Fitters screw steel G1/8 fittings into a plastic-bodied gas meter, and this part gives them the ISO 228 female port and something to hold with a spanner. Measured inward from the body's end face, it enters a 14.8 mm bore that becomes 14.1 mm from 4.9 mm deep, and its inner end clamps a screen rim, open over 10 mm, at 9 mm deep. It seals there with an 11.5 × 1.5 mm O-ring. A flat steel retainer 0.8 mm thick, with straight edges 11 mm apart, crosses the bore from 3.0 to 3.8 mm deep and must hold it while it swivels. Gas, clamping and hose pull it outward with 270 N, and a hand leans on the port with 100 N sideways. It may stand out 12 mm from the body. Dry air, nitrogen or oxygen at 8 bar; two per meter, 40,000 a year.

Repeated tightening against a steel fitting calls for a metal thread. Stainless 303 turns cleanly, and starting from 16 mm hexagon bar leaves the spanner flats without milling. The hexagon is 9.8 mm long and the thread 10.5 mm deep, with the 8.8 mm tapping drill carried right through.

The spigot is 14.0 mm in the 14.1 bore and the neck 14.7 in the 14.8. These two bearings share the sideways load, with about 1° of rock. The O-ring groove, 11.8 mm across and 2 wide, gives a little over 20% squeeze, and a lead-in at the tip eases the spigot into the bore.

The retainer's groove is 11 mm across and 1.0 wide. It lies 2.3 mm inward of the thread's end, so 1.1 mm of wall remains under it: 270 N over 34 mm² is 8 MPa. The hexagon stands 0.2 mm off the body. Pushing it home opens the groove fully to the retainer.

The model, in CadQuery:

```python
"""Port adapter. Along z, from the spigot's tip to the port's sealing face. Pushed in until the hexagon meets the body, its groove lies open to the clip."""

from math import cos, radians, tan
import cadquery as cq

PLAY = 0.1
SPACER_BORE = 10
THREAD_D = 9.728
THREAD_L = 10.5
TAP_DRILL = 8.8
MOUTH_D = 10.6
HEX_AF = 16
HEX_L = 9.8
FACE_D = 15.7
NECK_D = 14.7
ADAPTER_L, SPIGOT_D = 19, 14
RING_Z = 2.5
RING_GROOVE_D = 11.8
RING_GROOVE_W = 2
CLIP_Z, CLIP_GROOVE_D, CLIP_GROOVE_W, LEAD_L, LEAD_H = 5.7, 11, 1, 0.8, 0.3

neck, corner = ADAPTER_L - HEX_L, HEX_AF / 2 / cos(radians(30)) + PLAY
bevel = (corner - FACE_D / 2) * tan(radians(30))
adapter = (
    cq.Workplane("XZ")
    .polyline([
        (SPACER_BORE / 2, 0), (SPIGOT_D / 2 - LEAD_H, 0), (SPIGOT_D / 2, LEAD_L), (SPIGOT_D / 2, CLIP_Z),
        (NECK_D / 2, CLIP_Z), (NECK_D / 2, neck), (FACE_D / 2, neck),
        (corner, neck + corner - FACE_D / 2), (corner, ADAPTER_L - bevel), (FACE_D / 2, ADAPTER_L), (TAP_DRILL / 2, ADAPTER_L),
        (TAP_DRILL / 2, (SPACER_BORE - TAP_DRILL) / 2),
    ])
    .close()
    .revolve(360, (0, 0, 0), (0, 1, 0))
)
for z, d, w in ((RING_Z, RING_GROOVE_D, RING_GROOVE_W), (CLIP_Z, CLIP_GROOVE_D, CLIP_GROOVE_W)):
    groove = cq.Workplane("XY", origin=(0, 0, z - w / 2)).circle(SPIGOT_D).circle(d / 2).extrude(w)
    adapter = adapter.cut(groove)

hexagon = cq.Workplane("XY").polygon(6, HEX_AF / cos(radians(30))).extrude(ADAPTER_L)
adapter = (
    adapter.intersect(hexagon)
    .faces(">Z").workplane(origin=(0, 0, ADAPTER_L))
    .cskHole(THREAD_D, MOUTH_D, 90, depth=THREAD_L)
)

result = adapter
```
